The hub of our spraying drone has a black shell with a large six-sided opening on top. I need the cover that closes it for good, keeps rain off the electronics and shows a pilot on the ground which way the nose points.

The shell's top is level. It measures 152 mm from the centre to each flat, with a 3 mm rounded edge and 22 mm corners, and the opening inside it is 136 mm to the flats. The drone's nose lies toward one of the six corners. The cover is fixed to that rim and never comes off separately. A satellite antenna stands beside the hub with its underside 64 mm above the rim, so stay below 55 mm.

There is no load beyond rotor wash and a hand leaning on it. It sits in full sun and gets splashed with crop chemicals. Quantity: 150 a year.

At 150 a year a large, light shell suits vacuum forming: one simple mould and a routed edge. ASA stands up to sunlight, and white sets the lid off against the black shell.

Every wall leans inward, so the skin leaves its mould. From the foot, 149.5 mm from centre to flats, the sides step in to 126 mm over a height of 12 mm. The foot stands on the shell's rim and is cemented there, with 0.15 mm for the joint. The corners follow the shell's 22 mm radius.

For direction I raise a three-sided arrow 18 mm above the flat, with one corner toward the nose. It stands out by its shadow as well as its outline, and its facets stiffen what would be a wide, floppy panel in a 2 mm skin. Its foot is an equilateral triangle, so by shape alone a pilot could take a rear corner for the nose and be 120° out. The whole nose corner is therefore painted signal red, from its tip 89 mm back to the crest, where the red is 103 mm wide. Seen from about the lid's own height, the red is out of sight within 30° of straight behind. Seen from below, the lid's edge hides it on every side, even with the nose toward the pilot, once the drone is higher above his eyes than about a sixth of its distance. So no red is no proof that the nose points away: the pilot must then find the heading with a touch of forward stick before he steers. The lid is masked and painted after trimming, with a two-pack polyurethane made for ASA, to stand the sun and the crop chemicals. The whole lid is 30 mm high, well under the antenna.

The model, in CadQuery:

```python
"""Canopy lid. Heights count from the ground under the drone, which puts the shell's rim at 590; the nose points to -y."""

import math
import cadquery as cq

SKIN = 2
SHELL_TOP = 590
SHELL_CORNER = 22
LID_GLUE = 0.15
LID_ROWS = [(SHELL_TOP + LID_GLUE, 149.5), (594, 147.5), (600, 134), (602, 126)]  # height, centre to edge
ARROW_R, ARROW_TOP, ARROW_CREST = 117, 620, [(0, -28), (38, 24), (-38, 24)]  # painted signal red from the nose tip back to the crest


def polar(radius, angle):
    return radius * math.cos(math.radians(angle)), radius * math.sin(math.radians(angle))


def hexagon(long, short, radius, z=0):
    """A hexagon with edges at long toward 0, 120, 240 degrees, and at short between them."""
    half = (short - long / 2) / math.cos(math.radians(30))
    corner, turn = math.hypot(long, half), math.degrees(math.atan2(half, long))
    points = [polar(corner, a + t) for a in (0, 120, 240) for t in (-turn, turn)]
    outline = cq.Sketch().polygon(points + points[:1]).vertices().fillet(radius).reset()
    return outline.moved(cq.Location(cq.Vector(0, 0, z)))


def polyhedron(faces):
    """A solid from the corner points of each of its flat faces."""
    sides = [cq.Face.makeFromWires(cq.Wire.makePolygon(points, close=True)) for points in faces]
    return cq.Solid.makeSolid(cq.Shell.makeShell(sides))


def lid_body(inset, skirt=0):
    """The white lid's solid form with its arrow, an inset inside its skin."""
    (z0, r0), (z1, r1) = LID_ROWS[:2]
    rows = [(z0 - skirt, r0 + skirt * (r0 - r1) / (z1 - z0)), *LID_ROWS[1:]]
    slants = [math.atan2(a[1] - b[1], b[0] - a[0]) for a, b in zip(rows, rows[1:])] + [math.pi / 2]
    skin = [(rows[0][0], rows[0][1] - inset / math.cos(slants[0]))]
    for (z, r), a, b in zip(rows[1:], slants, slants[1:]):
        reach = inset / math.cos((b - a) / 2)
        skin.append((z - reach * math.sin((a + b) / 2), r - reach * math.cos((a + b) / 2)))
    foot = [cq.Vector(*polar(ARROW_R, a), rows[-1][0] - inset * 1.04) for a in (270, 30, 150)]
    crest = [cq.Vector(*p, ARROW_TOP - inset * 1.04) for p in ARROW_CREST]
    root = cq.Vector(0, 0, z0 + 1)
    arrow = polyhedron([
        crest,
        [foot[1], foot[2], crest[2], crest[1]],  # back
        [foot[0], foot[1], crest[1]],
        [foot[0], crest[1], crest[0]],
        [foot[2], foot[0], crest[2]],
        [foot[0], crest[0], crest[2]],
        [foot[1], foot[0], root],
        [foot[2], foot[1], root],
        [foot[0], foot[2], root],
    ])
    return (
        cq.Workplane("XY")
        .placeSketch(*[hexagon(r, r, SHELL_CORNER - inset, z) for z, r in skin])
        .loft(ruled=True)
        .union(cq.Workplane(obj=arrow))
    )


result = lid_body(0).cut(lid_body(SKIN, 1))
```
